- A still cover between a mower's spinning blade disc and the motor carrier above it. It keeps clippings from packing round the motor and gives them a smooth surface to slide off.
- Datum: disc axis; z 0 at the carrier's flat underside, which is 59 mm across.
- Fixed by the motor's four M4 screws, on a 40 mm circle. The motor's centring collar, 22 mm across, ends flush with z 0. Its shaft passes on the axis, with a shoulder 12 mm thick.
- The carrier drains through two holes, 3.4 mm wide, 26 mm to the left and right of the axis. Water must get through.
- Under it the disc turns at 2,300 rpm. Its screw bosses reach up to z −10.5 and out to a radius of 89 mm; its hub, 16 mm thick, reaches z −3, and the hub's flange, 38 mm across, reaches z −6.5. The blades sweep a circle of 220 mm, with their upper side at z −20.4.
- Other parts begin 121 mm from the axis.
- Stones and twigs strike it from below. 30,000 a year.

The shield must cover the 220 mm blade circle inside a free radius of 121 mm, so I make it 117 mm in radius.

It is a shallow dish, 2.5 mm thick. The middle is flat to a radius of 38 mm and seats on the carrier. It can't be thicker there: the screws' heads, 3.1 mm high, end at z −5.6, only 0.9 mm above the hub's flange. From there it slopes down gently, which leaves about 5 mm over the disc's bosses, then turns down to a rim that ends at z −16, more than 4 mm above the blades.

The underside has no ribs, so clippings find nothing to hold on to. Eight ribs stand on top instead, starting outside the carrier, deepest there and running out toward the rim.

Four screw holes and a 22 mm centre hole match the motor. Two 4 mm holes lie under the carrier's drains, a little wider than those.

Glass-filled polypropylene is stiff enough at this thickness, sheds wet grass and doesn't swell. The dish parts at its rim and needs no slides.

The model, in CadQuery:

```python
"""Deck shield. Z is the disc's axis, X points forward, and heights count from the lawn: the brief's z 0 is SHIELD_Z, 61 mm up."""

import cadquery as cq

CUTTER_Z = 64
CUTTER_D = 52
CUTTER_PCD = 40
SHIELD_R = 117
SHIELD_DRAIN_D = 4
SHIELD_Z = CUTTER_Z - 3
SHIELD_TOP = [(11, SHIELD_Z), (38, SHIELD_Z), (106, SHIELD_Z - 4), (SHIELD_R - 1, SHIELD_Z - 9), (SHIELD_R, SHIELD_Z - 16)]
SHIELD_UNDER = [(11, SHIELD_Z - 2.5), (38, SHIELD_Z - 2.5), (105.4, SHIELD_Z - 6.5), (SHIELD_R - 3.3, SHIELD_Z - 10.6), (SHIELD_R - 2.4, SHIELD_Z - 16)]

shield = (
    cq.Workplane("XZ")
    .polyline(SHIELD_UNDER + SHIELD_TOP[::-1])
    .close()
    .revolve(360, (0, 0, 0), (0, 1, 0))
)

rib = (
    cq.Workplane("XZ")
    .polyline([(32, SHIELD_Z - 1), (100, SHIELD_Z - 4.8), (100, SHIELD_Z - 3), (32, SHIELD_Z + 2.8)])
    .close()
    .extrude(0.8, both=True)
)
for k in range(8):
    shield = shield.union(rib.rotate((0, 0, 0), (0, 0, 1), 22.5 + 45 * k))

screw_holes = (
    cq.Workplane("XY", origin=(0, 0, SHIELD_Z - 4))
    .polarArray(CUTTER_PCD / 2, 45, 360, 4)
    .circle(4.4 / 2)
    .extrude(5)
)
drains = (
    cq.Workplane("XY", origin=(0, 0, SHIELD_Z - 4))
    .polarArray(CUTTER_D / 2, 90, 360, 2)
    .circle(SHIELD_DRAIN_D / 2)
    .extrude(5)
)

result = shield.cut(screw_holes).cut(drains)
```
